- One of two crossing levers of small jewellery pliers: grips at its tip, cuts soft wire near the pivot.
- Datum (mm): pivot at origin, tip at x = 39, gripping face y = 0, mid-thickness z = 0. Head at most 15 wide closed, 8 thick.
- Other lever: plate of radius 8.6 below z = 0, end float 0.02, swing 25°. Fully open, its toe must rest on the 12° line through the pivot, at radius 6.5 to 7.2. The notch beside the toe has floor radius 5.25 and, closed, reaches y = −1.2.
- Its 90° grooves: pitch 0.9, 0.4 deep, first at x = 17.75. Its edge: x = 8.4 to 17.3, z = 1.77.
- Rivet: shank 4.98; 90° head, 8 across, flush at z = 3.5.
- Spring root: on a 24° line through (−18, −2); 1.4 pins 31 and 36 behind that point.
- Soft grip: centreline (−28, −8), (−44, −16), (−60, −20), (−80, −18).
- Hand: 200 N at x = −60; 50 N opening.
- 200,000 yearly.

With 200 N at the hand, the tip carries 200 × 60/39 = 308 N, which stresses the slim nose to about 1,080 MPa. That calls for hardened steel: C45, drop forged for the cone and the bowed tang, then milled, hardened to about 50 HRC, ground and blackened.

The plate fills the upper half of a 7 mm head. Below it, a 17.5 mm recess clears the other plate, and a 12.4 mm pad gives a small face to grind. A shoulder left standing in the recess from radius 6.4 has its face on the 12° line and stops the opening.

The rivet hole is 5 mm, for 0.02 mm of play. Grooves start at x = 17.3, half a pitch from the other lever's, so the teeth mesh. The plain tip land closes first, because the cutting edge is set back 0.01 mm. The edge is a 70° wedge with a pocket behind it for the offcut.

The tang has 7° of draft, and a flat milled at 24° seats the spring.

CAD program (FreeCAD, mm):

```python
"""Front half. The stop's shoulder stands in its recess, at the root of the jaw."""

import FreeCAD as App
import Part
from FreeCAD import Vector
from math import cos, radians, sin, tan

FAR = 100  # beyond any piece
HEAD_W, PLATE_R, RECESS_D = 13.6, 8.6, 17.5
HEEL_R, TOE_R = 5, 1.5  # corners of the plate
HEAD_T = 7
JOINT_GAP = 0.02  # all the end float of the joint
PAD_R, PAD_H = 6.2, 0.15  # ground face on which the plates run
NECK_R, CORNER_R = 1.5, 1.25  # inside corners that the end mill leaves
STOP_ANGLE, STOP_R, STOP_W = 12, 6.4, 2.2
JAW_L, APEX_X, TIP_R, BACK_TAPER = 39, 46.5, 0.5, 0.2
FLANK_TAPER = 0.14  # through the thickness
TOOTH_PITCH, TOOTH_DEPTH, TEETH = 0.9, 0.4, 23
CREST = 0.1  # the teeth of both jaws stand this far past y = 0, so they reach twice as far into each other's grooves
CUTTER_START, CUTTER_END, BEVEL_W = 8.4, 17.3, 2.4
EDGE_ANGLE, EDGE_LAND, RELIEF_W = 70, 0.1, 1.2
EDGE_SET = 0.01  # behind the tip's land: the tips meet first, the edges once the jaws spring
NECK_Y, WAIST_X, KNEE_X = -2, -15.5, -18
DRAFT, TANG_R = 7, 1.2
NECK = [(-9.5, -4.4, 7, 8), (-13, -4.2, 6.4, 7.8), (WAIST_X, -3.8, 5.8, 6.6), (KNEE_X, -4.2, 6.4, 6)]
TANG = [NECK[-1], (-26, -7.7, 6.2, 5.7), (-35, -11.6, 6, 5.5), (-44, -15.4, 5.6, 5.4), (-53, -18.6, 5, 5.2),
        (-62, -20, 4.5, 5), (-71, -19.7, 4.2, 4.8), (-80, -18.3, 4, 4.5)]  # inside the grip
SEAT_ANGLE = 24  # flat on the inner side of the tang, for the leaf
SEAT_L, SEAT_R = 38.5, 5  # its length and run-out
RUN_D = 5
RIVET_HEAD_D = 8
LEAF_T = 0.5
LEAF_SETBACK = 28  # from the knee to the root's bend
PIN_D = 1.4
PIN_XS = (-3, -8)
WEDGE_SLOPE = tan(radians(EDGE_ANGLE / 2))
EDGE_Z = HEAD_T / 2 - BEVEL_W * WEDGE_SLOPE - EDGE_LAND / 2
RELIEF_Z = EDGE_Z - EDGE_LAND / 2 - RELIEF_W * WEDGE_SLOPE  # foot of the wedge in the pocket
TIP_LAND_X = CUTTER_END + (TEETH - 0.75) * TOOTH_PITCH
FRONT_TEETH = CUTTER_END
STOP = App.Placement(Vector(0, 0, 0), App.Rotation(Vector(0, 0, 1), STOP_ANGLE))
SEAT = App.Placement(Vector(KNEE_X, NECK_Y, 0), App.Rotation(Vector(0, 0, 1), SEAT_ANGLE))
LEAF_PLACE = SEAT * App.Placement(Vector(-LEAF_SETBACK, 0, 0), App.Rotation())
PIN_PLANE = LEAF_PLACE * App.Placement(Vector(0, LEAF_T, 0), App.Rotation(Vector(1, 0, 0), -90))


def upright_edge(block, point):
    """Upright edge of a block of height HEAD_T, the nearest to a point."""
    uprights = [edge for edge in block.Edges if edge.BoundBox.ZLength > HEAD_T / 2]
    return min(uprights, key=lambda edge: (edge.CenterOfMass - point).Length)


def nose_section(x):
    """Half axes of the jaw's cone at x: across the jaw, and through its thickness."""
    return BACK_TAPER * (APEX_X - x), FLANK_TAPER * (APEX_X - x)


def nose_wire(x):
    """Ellipse of the jaw's cone at x."""
    across, through = nose_section(x)
    ellipse = Part.Ellipse(Vector(x, -across, 0), Vector(x, 0, through), Vector(x, 0, 0))
    return Part.Wire([ellipse.toShape()])


def forged_section(x, y, width, thick):
    """Upper half of a forged section, with draft and round corners."""
    centre_y = width / 2 - thick / 2 * tan(radians(DRAFT)) - TANG_R * tan(radians((90 - DRAFT) / 2))
    centre_z = thick / 2 - TANG_R
    corner = [
        (centre_y + TANG_R * cos(radians(a)), centre_z + TANG_R * sin(radians(a)))
        for a in (DRAFT, (90 + DRAFT) / 2, 90)
    ]
    right = [Vector(x, y + dy, z) for dy, z in corner]
    left = [Vector(x, y - dy, z) for dy, z in corner]
    foot_left, foot_right = Vector(x, y - width / 2, 0), Vector(x, y + width / 2, 0)
    return Part.Wire([
        Part.LineSegment(foot_left, foot_right).toShape(),
        Part.LineSegment(foot_right, right[0]).toShape(),
        Part.Arc(right[0], right[1], right[2]).toShape(),
        Part.LineSegment(right[2], left[2]).toShape(),
        Part.Arc(left[2], left[1], left[0]).toShape(),
        Part.LineSegment(left[0], foot_left).toShape(),
    ])


def forged_tang():
    """Upper half of neck and tang as they leave the die."""
    neck = Part.makeLoft([forged_section(*row) for row in NECK], True, True)
    grip = Part.makeLoft([forged_section(*row) for row in TANG], True, False, False, 8)
    x, y, width, thick = TANG[-1]
    half_section = Part.Face(forged_section(x, y, width, thick)).common(
        Part.makeBox(2, width, 2 * thick, Vector(x - 1, y, -thick))
    )
    end = half_section.Faces[0].revolve(Vector(x, y, 0), Vector(0, 0, 1), 180)
    return neck.fuse(grip).fuse(end)


def head():
    """Joint plate and jaw, at full thickness."""
    bottom = -HEAD_T / 2
    plate = Part.makeCylinder(PLATE_R, HEAD_T, Vector(0, 0, bottom))
    plate = plate.common(Part.makeBox(FAR, HEAD_W, HEAD_T, Vector(-FAR / 2, -HEAD_W / 2, bottom)))
    jaw = Part.makeBox(JAW_L, HEAD_W / 2 + CREST, HEAD_T, Vector(0, -CREST, bottom))
    root_l = PLATE_R + 2 * NECK_R
    root = Part.makeBox(root_l, HEAD_W / 2 + NECK_Y, HEAD_T, Vector(-root_l, -HEAD_W / 2, bottom))
    block = plate.multiFuse([jaw, root]).removeSplitter()
    for radius, x, y in (
        (HEEL_R, -PLATE_R, HEAD_W / 2),
        (TOE_R, PLATE_R, -HEAD_W / 2),
        (NECK_R, -PLATE_R, NECK_Y),
    ):
        block = block.makeFillet(radius, [upright_edge(block, Vector(x, y, 0))])

    nose = Part.makeLoft([nose_wire(WAIST_X), nose_wire(JAW_L)], True)
    block = block.common(nose)
    tip = max(block.Faces, key=lambda face: face.CenterOfMass.x)
    return block.makeFillet(TIP_R, [edge for edge in tip.Edges if edge.CenterOfMass.y > 0])


def make_half(hole_d, first_groove, front_side, recess):
    """Both halves are one forging; front_side says which of its faces lies to the front, and recess is the block milled out, its top at z = 0."""
    half = forged_tang()
    half = half.fuse(half.mirror(Vector(0, 0, 0), Vector(0, 0, 1)))

    # Machined faces, sides and leaf seat run out into the forged tang
    seat_end, seat_out = (SEAT.multVec(Vector(-SEAT_L - SEAT_R, y, 0)) for y in (0, 2 * SEAT_R))
    points = [(0, NECK_Y), (KNEE_X, NECK_Y), (seat_end.x, seat_end.y), (seat_out.x, seat_out.y), (-FAR, 0), (-FAR, -FAR),
              (WAIST_X, -FAR), (WAIST_X, -HEAD_W / 2), (0, -HEAD_W / 2), (0, NECK_Y)]
    kept = Part.Face(Part.makePolygon([Vector(x, y, -HEAD_T / 2) for x, y in points]))
    kept = kept.extrude(Vector(0, 0, HEAD_T))
    kept = kept.makeFillet(SEAT_R, [upright_edge(kept, seat_end)])
    half = half.common(kept)
    for x in PIN_XS:
        pin = Part.makeCylinder(PIN_D / 2, HEAD_T, Vector(x, 0, -HEAD_T))
        pin.Placement = PIN_PLANE
        half = half.cut(pin)
    half = half.fuse(head())

    # Recess for the other half's plate, its pad, and the rivet's hole
    half = half.cut(recess.translated(Vector(0, 0, JOINT_GAP / 2 + PAD_H)))
    half = half.fuse(Part.makeCylinder(PAD_R, PAD_H, Vector(0, 0, JOINT_GAP / 2)))
    half = half.cut(Part.makeCylinder(hole_d / 2, 2 * HEAD_T, Vector(0, 0, -HEAD_T)))
    half = half.cut(Part.makeCone(RIVET_HEAD_D / 2, 0, RIVET_HEAD_D / 2, Vector(0, 0, HEAD_T / 2), Vector(0, 0, -1)))

    # Teeth: 90 degree grooves across the face, and the land on which the jaws close
    grooves = []
    for k in range(TEETH):
        x = first_groove + k * TOOTH_PITCH
        diamond = Part.makePolygon([
            Vector(x + dx * TOOTH_DEPTH, -CREST + dy * TOOTH_DEPTH, -HEAD_T)
            for dx, dy in ((1, 0), (0, 1), (-1, 0), (0, -1), (1, 0))
        ])
        grooves.append(Part.Face(diamond).extrude(Vector(0, 0, 2 * HEAD_T)))
    land = Part.makeBox(JAW_L, TOOTH_DEPTH, 2 * HEAD_T, Vector(TIP_LAND_X, -TOOTH_DEPTH, -HEAD_T))
    half = half.cut(grooves).cut(land)

    # Cutter: bevel, land, rear flank and pocket
    section = [(-PLATE_R, HEAD_T / 2), (BEVEL_W, HEAD_T / 2), (EDGE_SET, EDGE_Z + EDGE_LAND / 2), (EDGE_SET, EDGE_Z - EDGE_LAND / 2),
               (RELIEF_W, RELIEF_Z), (RELIEF_W, -HEAD_T / 2), (-PLATE_R, -HEAD_T / 2)]
    outline = Part.makePolygon([Vector(CUTTER_START, y, front_side * z) for y, z in section + section[:1]])
    cutter = Part.Face(outline).extrude(Vector(CUTTER_END - CUTTER_START, 0, 0))
    return half.cut(cutter).removeSplitter()


stop = Part.makeBox(PLATE_R, STOP_W, HEAD_T, Vector(STOP_R, -STOP_W, -HEAD_T))
stop.Placement = STOP
recess = Part.makeCylinder(RECESS_D / 2, HEAD_T, Vector(0, 0, -HEAD_T)).cut(stop)
recess = recess.makeFillet(CORNER_R, [upright_edge(recess, STOP.multVec(Vector(RECESS_D / 2, 0, 0)))])

result = make_half(RUN_D, FRONT_TEETH, 1, recess)
Part.show(result)
```
